One gearmotor drives the lift of a mobile robot through a toothed belt, and this part holds it shaft down, its mounting face 106 mm above a steel floor plate, together with the two 60 mm idlers, round whose inboard sides the belt runs to wrap its pulley. The gearbox has an 80 mm spigot and four M8 threads on a 100 mm circle; from its axis the idlers' M10 bolts lie 72 mm to either side and 51 mm inboard and must shift to tighten the belt, while the plate has M8 threads 113 mm outboard, at 0 and ±80 mm. The belt's middle is 72 mm above the plate; its tight strand, with up to 0.61 kN, leaves at 56° outboard on one side or almost lengthwise on the other. A side wall stands 127 mm outboard; 50 a year.

The gearbox and both idlers belong on one plate: the belt draws idlers and pulley together, and that force then closes inside the plate.

I bend a 6 mm S235 blank into a Z. The top flange reaches inboard over the belt, and the foot turns outboard, where a hex key reaches its three screws beside the wall. Laser and brake make it without a tool or a weld.

What remains for the foot is the pull of the outer strands. Lengthwise, the 210 mm long upright is loaded in its stiff direction, and tipping pulls on the outer screws, 160 mm apart, with 610 × 72/160 = 275 N. Outboard, 610 N × sin 56° × 72 mm = 36 N m bends its 210 × 6 mm section with 29 MPa.

The twist is the larger load. The strand's line passes up to 164 mm from the upright's middle, and 610 N × 164 mm = 100 N m shears that section with 3 × 100 000/(210 × 6²) = 40 MPa. Together with the bending that is worth 75 MPa, against the 235 MPa at which S235 yields. From the middle screw the lever is up to 204 mm: 124 N m over 160 mm pushes each outer screw sideways with 0.78 kN, or nearly 0.9 kN with its share of the direct pull. An M8 that clamps with 15 kN holds 1.5 kN even at a friction of 0.1.

An 80.4 mm hole centres the gearbox, with four 9 mm holes round it. The idlers' bolts run in 11 mm wide slots with 16 mm of travel, so the belt is tightened without a separate tensioner. The bracket is powder coated.

The part in FreeCAD (millimetres):

```python
"""Motor bracket, in the robot's coordinates: the floor plate's top is z = 140, the gearbox's axis stands at x = 330, y = 215, and outboard is +y."""

import math
import FreeCAD as App
import Part
from FreeCAD import Vector

SIDES = (1, -1)
BASE_Z = 140
GEAR_SPIGOT = 80
GEAR_PCD = 100
JACK_Y = 215
LIFT_MOTOR_X = 330
LIFT_MOTOR_Z = 246
IDLER_DX = 72
IDLER_Y = 164
BRACKET_T, BRACKET_L, BRACKET_Y, BRACKET_SCREWS = 6, 210, (135, 288, 340), [(LIFT_MOTOR_X + dx, 328) for dx in (-80, 0, 80)]
CLEAR = {3: 3.4, 4: 4.5, 5: 5.5, 6: 6.6, 8: 9, 10: 11, 12: 13}


def ring_of(pcd, count, start=45):
    return [(pcd / 2 * math.cos(a), pcd / 2 * math.sin(a)) for a in (math.radians(start + 360 * k / count) for k in range(count))]


def rod(d, z0, z1, at=((0, 0),)):
    return [Part.makeCylinder(d / 2, z1 - z0, Vector(x, y, z0)) for x, y in at]


def slot(length, d, z0, z1, at):
    """A slot along y, from the distance between its end centres and its width."""
    x, y = at
    r, low, high = d / 2, y - length / 2, y + length / 2
    wire = Part.Wire([
        Part.LineSegment(Vector(x + r, low, z0), Vector(x + r, high, z0)).toShape(),
        Part.Arc(Vector(x + r, high, z0), Vector(x, high + r, z0), Vector(x - r, high, z0)).toShape(),
        Part.LineSegment(Vector(x - r, high, z0), Vector(x - r, low, z0)).toShape(),
        Part.Arc(Vector(x - r, low, z0), Vector(x, low - r, z0), Vector(x + r, low, z0)).toShape(),
    ])
    return Part.Face(wire).extrude(Vector(0, 0, z1 - z0))


def round_bends(shape, r, at):
    """Fillet the edges along x whose middles are at the given (y, z)."""
    middles = [Vector(LIFT_MOTOR_X, y, z) for y, z in at]
    edges = [e for e in shape.Edges if any((e.CenterOfMass - m).Length < 0.001 for m in middles)]
    return shape.makeFillet(r, edges)


GEAR_SCREWS = ring_of(GEAR_PCD, 4)
IDLERS = [(LIFT_MOTOR_X + side * IDLER_DX, IDLER_Y) for side in SIDES]
BRACKET_UNDER = LIFT_MOTOR_Z - BRACKET_T

tip, upright, toe = BRACKET_Y
inboard, outboard = upright - BRACKET_T / 2, upright + BRACKET_T / 2
foot_top = BASE_Z + BRACKET_T
section = [
    (tip, BRACKET_UNDER),
    (inboard, BRACKET_UNDER),
    (inboard, BASE_Z),
    (toe, BASE_Z),
    (toe, foot_top),
    (outboard, foot_top),
    (outboard, LIFT_MOTOR_Z),
    (tip, LIFT_MOTOR_Z),
]
outline = Part.makePolygon([Vector(LIFT_MOTOR_X - BRACKET_L / 2, y, z) for y, z in section + section[:1]])
bracket = Part.Face(outline).extrude(Vector(BRACKET_L, 0, 0))
bracket = round_bends(bracket, 8, [(inboard, BRACKET_UNDER), (outboard, foot_top)])
bracket = round_bends(bracket, 8 + BRACKET_T, [(outboard, LIFT_MOTOR_Z), (inboard, BASE_Z)])

holes = rod(GEAR_SPIGOT + 0.4, BRACKET_UNDER, LIFT_MOTOR_Z, [(LIFT_MOTOR_X, JACK_Y)])
holes += rod(CLEAR[8], BRACKET_UNDER, LIFT_MOTOR_Z, [(LIFT_MOTOR_X + x, JACK_Y + y) for x, y in GEAR_SCREWS])
holes += [slot(16, CLEAR[10], BRACKET_UNDER, LIFT_MOTOR_Z, at) for at in IDLERS]  # the idlers slide, to tighten the belt
holes += rod(CLEAR[8], BASE_Z, BASE_Z + BRACKET_T, BRACKET_SCREWS)

result = bracket.cut(holes)
Part.show(result)
```
